Water from a submerged pump has to climb to a manifold that feeds two vacuum jets. This pipe carries it, and it also carries the manifold and the jets that hang from it. Datum: the floor of the threaded socket in the pump's cover. That socket is M24x1.5, 12 mm deep, over an 18 mm outlet. The manifold sits straight above. It is made of PP and has a plain socket, 25.2 mm wide at its mouth and 25 mm at its end, 12 mm deep; the end shoulder is 134 mm above the datum. The upper joint is never opened again. Flow is about 59 L/min, and pressure reaches 1.1 bar when both jets are blocked. The pipe stands in tank water at 6 to 25 °C, with ethanol in it. Plan for 5,000 a year.

A straight round pipe needs no mould: it is turned from bought PP tube, 25 mm outside with a 3.5 mm wall. PP stands water and ethanol, and it welds to the PP manifold, which suits a joint that is never opened. The 18 mm bore matches the pump's outlet, so there is no step there, and 983 cm³/s through 2.54 cm² gives 3.9 m/s. The length is 134 mm, from the floor of the cover's socket to the manifold's shoulder. The lower 15 mm is turned down to 24 mm, and 12 mm of it is threaded M24x1.5 to fill the cover's socket. The wall is thinnest under that thread, about 2.1 mm. At 1.1 bar the hoop stress there is 0.11 x 18 / (2 x 2.1) = 0.5 MPa, which is low for PP. Both ends are chamfered to start easily in their sockets.

The model, in OpenSCAD:

```openscad
// Delivery pipe.

$fn = 96;

WALL = 3;
COVER_Z = 60;
SOCKET_H = 12;
PIPE_D = 25;  // PP pipe 25 x 3.5
PIPE_BORE = 18;
PIPE_THREAD = 24;
MANIFOLD_Z = 208;
MANIFOLD_H = 23;
PIPE_L = MANIFOLD_Z - MANIFOLD_H + SOCKET_H - COVER_Z - WALL;
SHOULDER_Z = SOCKET_H + 3;
CHAMFER = 0.7;

// The wall's outline (radius, z), turned about the axis.
module pipe() {
    rotate_extrude()
        polygon([
            [PIPE_BORE / 2, 0],
            [PIPE_THREAD / 2 - CHAMFER, 0],
            [PIPE_THREAD / 2, CHAMFER],
            [PIPE_THREAD / 2, SHOULDER_Z],
            [PIPE_D / 2, SHOULDER_Z],
            [PIPE_D / 2, PIPE_L - CHAMFER],
            [PIPE_D / 2 - CHAMFER, PIPE_L],
            [PIPE_BORE / 2, PIPE_L]
        ]);
}

pipe();
```
